- A thick washer that clamps a bevel wheel onto a splined reducer shaft in a robot's wrist.
- The wheel's flat face is the datum. The splined hole in it is 25.4 mm across at its widest, and the shaft ends 1 mm below the face.
- The clamping screw is an M12 socket cap screw of class 12.9, head 18 mm across, tightened to about 70 kN.
- Free space in front of the face: 36 mm across, and 10 mm deep under the screw's head. A turning gear's teeth lie just outside it.
- The joint reverses all day, and the screw must not lose its tension.
- Surroundings: gear grease.
- 400 a year.

The screw's head is the hard case. On a 13.5 mm hole it bears on only 111 mm², so 70 kN makes 630 MPa. Soft steel would sink there and let the tension go. The plate is therefore 42CrMo4, hardened.

At 34 mm across it covers the splined hole and rests on a ring of about 400 mm² of the wheel's face, at 175 MPa. It has to bridge from the head to that ring. At 8 mm thick, the shear round the hole's edge is 70,000 / (π × 25.4 × 8) = 110 MPa.

Bending is what sets the hardness. From the middle of the head's bearing face to the middle of the ring is a lever of 7 mm, which makes a moment of 70,000 × 7 / 2π = 78,000 N mm round the plate. At the bore that is 6 × 78,000 / (8² × 6.75 × ln(17 / 6.75)) = 1,170 MPa, and less as the plate dishes and bears nearer the splined hole. At 44 to 48 HRC the steel yields only above about 1,200 MPa, so it holds; merely toughened to a yield of 900 MPa, it could dish for good and slacken the screw.

It is drilled and parted off the bar, then hardened, tempered to 44 to 48 HRC and blackened. One outer edge has a 0.5 mm chamfer; the face on the wheel stays full.

The part in OpenSCAD (millimetres):

```openscad
// Wheel end plate.

$fn = 96;

edge = 0.5;  // chamfer on turned ends

// Wheel plate
bore = 13.5;
outer = 34;
width = 8;

rotate_extrude()
    polygon([
        [bore / 2, 0],
        [outer / 2, 0],
        [outer / 2, width - edge],
        [outer / 2 - edge, width],
        [bore / 2, width]
    ]);
```
